Twelve indicator lamps on a plug-in circuit board each need a name beside them, and the names differ from machine to machine, so they are written on at installation. Measured from one front corner of the board, the lamps stand in a row 17.5 mm back, at 5 mm pitch from 22.5 to 77.5 mm across. Their front leads pass through 0.8 mm holes centred 12.5 mm back, which must stay uncovered. Thumbs push the board home on its front 6 mm. The part lies on the flat top face in cabinet air at 19 to 40 °C and carries no load, but it is blown with dry ionised air now and then. With 200 wanted a year, a cutting die is not worth buying.

Names written by hand call for a surface that takes ink, so this is a strip of adhesive card. Laser cutting needs no die, and a plain rectangle is all the job asks for.

Twelve lamps at 5 mm pitch need 60 mm of writing length. I add 1 mm at each end, which makes 62 mm, so the outer names keep their full 5 mm if the strip is stuck up to 1 mm off. Between the thumb area and the edges of the lead holes there is 12.1 - 6 = 6.1 mm. A width of 4.4 mm holds one line of small writing and leaves 1.7 mm in all for placing the strip by hand. The card is 0.2 mm thick. Whether its cut edges shed fibres under the air jet has to be tested.

The model, in CadQuery:

```python
"""Label.

The origin is the middle of the glued face, 9.2 mm back and 50 mm across from the board's front corner.
x runs back, y across the board and z up.
"""

import cadquery as cq

LABEL_WIDTH = 4.4
LABEL_LENGTH = 62
LABEL_THICK = 0.2

result = cq.Workplane("XY").rect(LABEL_WIDTH, LABEL_LENGTH).extrude(LABEL_THICK)
```
